An alternator on a mulcher swings on its foot to tighten its belt. This part holds it at the chosen angle.

Datum: the foot's pivot axis, seen from the side.
- The alternator's ear has an M8 thread, at 70 mm ahead and 128 mm up in the nominal position. The part lies flat against the ear.
- From there the ear must swing 8 degrees forward to tighten the belt, and 12 degrees back to lay a new one on.
- The fixed neighbour is a steel beam. Its top is 70 mm up and runs from 142 to 192 mm ahead. Its edges are rounded with a 6 mm radius, so it is flat from 148 to 186 mm.
- The belt pulls the shaft with about 200 N, which puts 87 N on the ear along its arc. Engine vibration comes on top.
- 300 needed yearly.

The ear moves on an arc of 146 mm radius, so the strap has a slot on that arc, 9 mm wide for the M8 screw. It spans the full 20 degrees. The flange of the screw covers it and clamps at any point.

The force along the slot is only 87 N, and friction under the screw holds it. Vibration is the harder duty, so I make the strap 5 mm thick and 24 mm wide round the slot, with 7.5 mm of steel on each side.

Beyond the tight end the strip runs on and widens into a foot, 36 mm long, which is welded to the beam's top within the 38 mm that are flat. The whole part is flat S235. The laser cuts the curved slot as easily as a straight one, and no bend can upset its place against the ear.

The part in OpenSCAD (millimetres):

```openscad
// Alternator strap, seen from the machine's left: ahead is -X, up is +Y. The foot's pivot lies at ALT_PIVOT, not at the origin.

$fn = 96;

CLEAR_8 = 9;  // hole for an M8 bolt
ALT_PIVOT = [-450, 328];
ALT_EAR = [-520, 456];
ALT_STRAP_T = 5;
HEAD_BEAM_Z = 398;
eps = 0.01;

function polar(centre, radius, angle) = centre + radius * [cos(angle), sin(angle)];

function heading(a, b) = atan2(b[1] - a[1], b[0] - a[0]);

radius = norm(ALT_EAR - ALT_PIVOT);
ear = heading(ALT_PIVOT, ALT_EAR);

// A round-ended slot about the pivot, from angle a to b off the ear.
module slot_arc(a, b, width) {
    n = $fn / 2;
    start = ear + a;
    end = ear + b;
    step = (b - a) / n;
    polygon(concat(
        [for (i = [0 : n]) polar(ALT_PIVOT, radius + width / 2, start + i * step)],
        [for (i = [1 : n - 1]) polar(polar(ALT_PIVOT, radius, end), width / 2, end + i * 180 / n)],
        [for (i = [0 : n]) polar(ALT_PIVOT, radius - width / 2, end - i * step)],
        [for (i = [1 : n - 1]) polar(polar(ALT_PIVOT, radius, start), width / 2, start + 180 + i * 180 / n)]
    ));
}

module strap() {
    difference() {
        linear_extrude(ALT_STRAP_T) {
            slot_arc(-12, 24, 24);
            polygon([
                [-634, HEAD_BEAM_Z],
                [-598, HEAD_BEAM_Z],
                polar(ALT_PIVOT, radius - 8, ear + 22),
                polar(ALT_PIVOT, radius + 10, ear + 18),
                [-634, HEAD_BEAM_Z + 14]
            ]);
        }
        // swings the alternator to tension its belt
        translate([0, 0, -eps])
            linear_extrude(ALT_STRAP_T + 2 * eps)
                slot_arc(-12, 8, CLEAR_8);
    }
}

strap();
```
